A latch shaft has to slide 6 mm rearward without turning, then turn 90° without sliding, clockwise seen from the rear. This fixed sleeve makes it do so, by guiding a 3 mm cross pin, 14 long. Take the pin's latched position as zero, rearward positive. A rotating sleeve, 11.4 across, lies inside and ends at 9.1, where it pushes rearward with 300 N; its 14.2 collar ends at −1.75. The shaft behind it is 9.85 across, carries a cam seated at 22.4 and tilts with 9 N m. Outside is a cast barrel with a 15 mm bore ending at 14.9 and two grooves there, 4.1 wide over 18.1 and 2.7 deep, square to the latched pin. An M4 set screw with a 2.5 dog point enters from the side at 10.9, parallel to the latched pin, its tip 5.7 from the axis. The inner parts are already pinned together when this goes on from the rear. Greased, 20,000 a year, no grinding.

The pin wears on the slot edges, so the sleeve is 42CrMo4, metal injection moulded, hardened and zinc plated. Moulding forms the slots with sideways slides and needs no milling.

Each of the two slots is an L, 3.2 wide for the 3 mm pin. The lengthwise leg is open at the front, so the sleeve passes over a pin that is already in place. The cross leg lets the pin swing and its end stops it.

The 11.55 bore ends in a floor at 9.1: 300 N on about 22 mm² is 14 MPa. Behind it a 10 mm bore, 10.3 long, steadies the shaft.

Two keys take the torque in the barrel's grooves, and a ring 21.6 across lands on the barrel's end. The dog point holds the sleeve against the rearward pull, with 300/(2.5 × 1.75) = 69 MPa on the hole's edge. There are two such holes, opposite each other, so either way round fits.

The model, in CadQuery:

```python
"""Guide sleeve. Its ring and nose stand behind the barrel. The follower pin lies along X when the latch is shut.

Z points rearward, and the latched pin, the brief's zero, lies at Z = 22.6 (FOLLOWER_Z).
"""

from math import radians, tan
import cadquery as cq

DRAFT = 1
EDGE_R = 0.8
SMALL_R = 0.5
BREAK = 0.3
STROKE = 6
PIN_D = 3
RUN = 0.1
BARREL_END = 37.5
BORE_D = 15
KEY_W, KEY_D, KEY_L = 4, 18, 2.5  # two keys of the guide sleeve
GRUB_Z = 33.5
DOG_D = 2.5
DOG_X = 5.7
RING_D, RING_T, NOSE_D, NOSE_END, TIP_D, GUIDE_END = 21.6, 1, 17, 40.5, 14, 42
GUIDE_FRONT, GUIDE_D, GUIDE_BORE, GUIDE_FLOOR, FINE_DRAFT = 21, BORE_D - RUN, 11.55, 31.7, 0.3
FOLLOWER_Z = 22.6
SLOT_W = 3.2
SLOT_CORNER = 1.4
SQUARE_D = 10


def at(z):
    return cq.Workplane("XY", origin=(0, 0, z))


def slope(length, angle=DRAFT):
    return length * tan(radians(angle))


def turned(profile):
    """A solid of revolution about Z from (diameter, z) corners."""
    return (
        cq.Workplane("XZ")
        .polyline([(d / 2, z) for d, z in profile])
        .close()
        .revolve(360, (0, 0, 0), (0, 1, 0))
    )


def sleeve_seat():
    """The drafted outside of the guide sleeve's tube with its two keys."""
    tube = at(BARREL_END).circle(GUIDE_D / 2).extrude(GUIDE_FRONT - BARREL_END, taper=DRAFT / 2)
    key = cq.Sketch().rect(KEY_W, KEY_D).vertices().fillet(EDGE_R)
    return tube.union(at(BARREL_END).placeSketch(key).extrude(-KEY_L, taper=DRAFT))


def guide_slot():
    """L-shaped, drawn out toward +X: an open leg to pull along, and a leg to swing in."""
    side, top = SLOT_W / 2, FOLLOWER_Z + STROKE + SLOT_W / 2
    inner_corner = (GUIDE_D - PIN_D / 2, -side, top - SLOT_W)
    return (
        cq.Workplane("YZ", origin=(-PIN_D / 2, 0, 0))
        .polyline([
            (side, top - 2 * STROKE),
            (side, top),
            (side - GUIDE_D, top),
            (side - GUIDE_D, top - SLOT_W),
            (-side, top - SLOT_W),
            (-side, top - 2 * STROKE),
        ])
        .close()
        .extrude(2 * GUIDE_D)
        .edges("|X").edges(">(0, 1, 1)").fillet(PIN_D / 2)
        .edges("|X").edges(cq.selectors.NearestToPointSelector(inner_corner)).fillet(SLOT_CORNER)
    )


def dog_hole():
    return cq.Workplane("YZ", origin=(DOG_X, 0, GRUB_Z)).circle(DOG_D / 2 + RUN).extrude(2 * GUIDE_D)


def guide_core():
    """The guide sleeve's drafted bores for the cam sleeve and the shaft."""
    cam, shaft = 2 * slope(GUIDE_FLOOR - GUIDE_FRONT, FINE_DRAFT), 2 * slope(GUIDE_END - GUIDE_FLOOR, FINE_DRAFT)
    return turned([(0, GUIDE_FRONT), (GUIDE_BORE + cam, GUIDE_FRONT), (GUIDE_BORE, GUIDE_FLOOR), (SQUARE_D + shaft, GUIDE_FLOOR), (SQUARE_D, GUIDE_END), (0, GUIDE_END)])


ring = BARREL_END + RING_T
guide = turned([(0, BARREL_END), (RING_D, BARREL_END), (RING_D, ring), (NOSE_D + 2 * SMALL_R, ring), (NOSE_D, ring + SMALL_R), (NOSE_D, NOSE_END - BREAK),
                (NOSE_D - 2 * BREAK, NOSE_END), (TIP_D, NOSE_END), (TIP_D, GUIDE_END - BREAK), (TIP_D - 2 * BREAK, GUIDE_END), (0, GUIDE_END)])
# Keyed tube with its bores, slots and the set screw's hole
guide = guide.union(sleeve_seat()).cut(guide_core())
for angle in (0, 180):
    guide = guide.cut(guide_slot().rotate((0, 0, 0), (0, 0, 1), angle))
    guide = guide.cut(dog_hole().rotate((0, 0, 0), (0, 0, 1), angle))

result = guide
```
